When a wafer pod is closed, the foot of its wafer retainer slides across the door on a small replaceable pad, right beside the wafers.

- The door has a recess for the pad, 12 x 28 mm with 2 mm corners. In its floor is a blind hole, 5.0 mm across and 3.2 deep, on the long centre line, 4 mm from the middle.
- The sliding surface must lie 1.2 mm above the recess's floor.
- The foot is an acetal edge, 9 mm wide and rounded to 1.2 mm. It slides lengthwise from 0.5 to 9.5 mm from the middle, on the side away from the hole, with about 3 N.
- Dry, no adhesive, no silicone, as few particles as possible.
- Washed in water below 60 °C.
- 300 a year, and more for pods sold separately.

The load is tiny and the worry is particles, so the material comes first. UHMW-PE slides dry on acetal and wears very little. It doesn't flow well enough for ordinary injection moulding, so the pad is milled from strip, with the sliding face cut last.

The plate is 11.8 x 27.8 mm, 0.1 mm smaller all round than its recess, so it lies flat without being pinched. At 1.2 mm thick it brings the surface to the required height. The foot's stroke ends 9.5 mm from the middle and the plate reaches 13.9 mm, so the foot never meets an edge.

Glue is ruled out and would hardly hold on this plastic anyway. A peg, milled in one with the plate, is pressed into the blind hole: 5.1 mm in 5.0 mm. It is 3 mm long, 0.2 mm short of the hole's floor, so the plate and not the peg sets the height. A 0.3 mm chamfer starts it.

A plain round peg leaves the air in the hole no way out. It squeezes that air from about 3 mm of depth into the last 0.2 mm, to some 13 times its pressure, which pushes back with over 20 N and can lift the plate once the soft peg's grip relaxes. So the peg has a flat, 0.5 mm deep, down its whole length. That is deeper than the chamfer, so the flat runs out cleanly through the peg's end, and four fifths of the peg's round are left to grip. Wash water can get in the same way, about 7 mm³ at most, and has to be dried out with the door.

The model, in build123d:

```python
"""Glide pad."""

from build123d import *

ON = (Align.CENTER, Align.CENTER, Align.MIN)
LEAD_IN = 0.3
PAD_Y = -108
PAD_W = 12
PAD_L = 28
PAD_T = 1.2
PAD_R = 2
PAD_PLAY, PAD_PEG_Y, PAD_PEG_D, PAD_PEG_L, PAD_PEG_PRESS = 0.1, -104, 5, 3, 0.1
PAD_PEG_FLAT = 0.5  # deeper than the chamfer


def rod(d, z0, z1, mode=Mode.ADD):
    with Locations((0, 0, min(z0, z1))):
        Cylinder(d / 2, abs(z1 - z0), align=ON, mode=mode)


with BuildPart() as pad:
    with BuildSketch():
        RectangleRounded(PAD_W - 2 * PAD_PLAY, PAD_L - 2 * PAD_PLAY, PAD_R - PAD_PLAY)
    extrude(amount=PAD_T)
    with Locations((0, PAD_PEG_Y - PAD_Y)):  # a peg is pressed into the door
        rod(PAD_PEG_D + PAD_PEG_PRESS, 0, -PAD_PEG_L)
    chamfer(pad.edges().group_by(Axis.Z)[0], LEAD_IN)
    with Locations(((PAD_PEG_D + PAD_PEG_PRESS) / 2, PAD_PEG_Y - PAD_Y, 0)):  # a flat lets the air out of the blind hole
        Box(2 * PAD_PEG_FLAT, PAD_PEG_D, PAD_PEG_L, align=(Align.CENTER, Align.CENTER, Align.MAX), mode=Mode.SUBTRACT)

result = pad.part
```
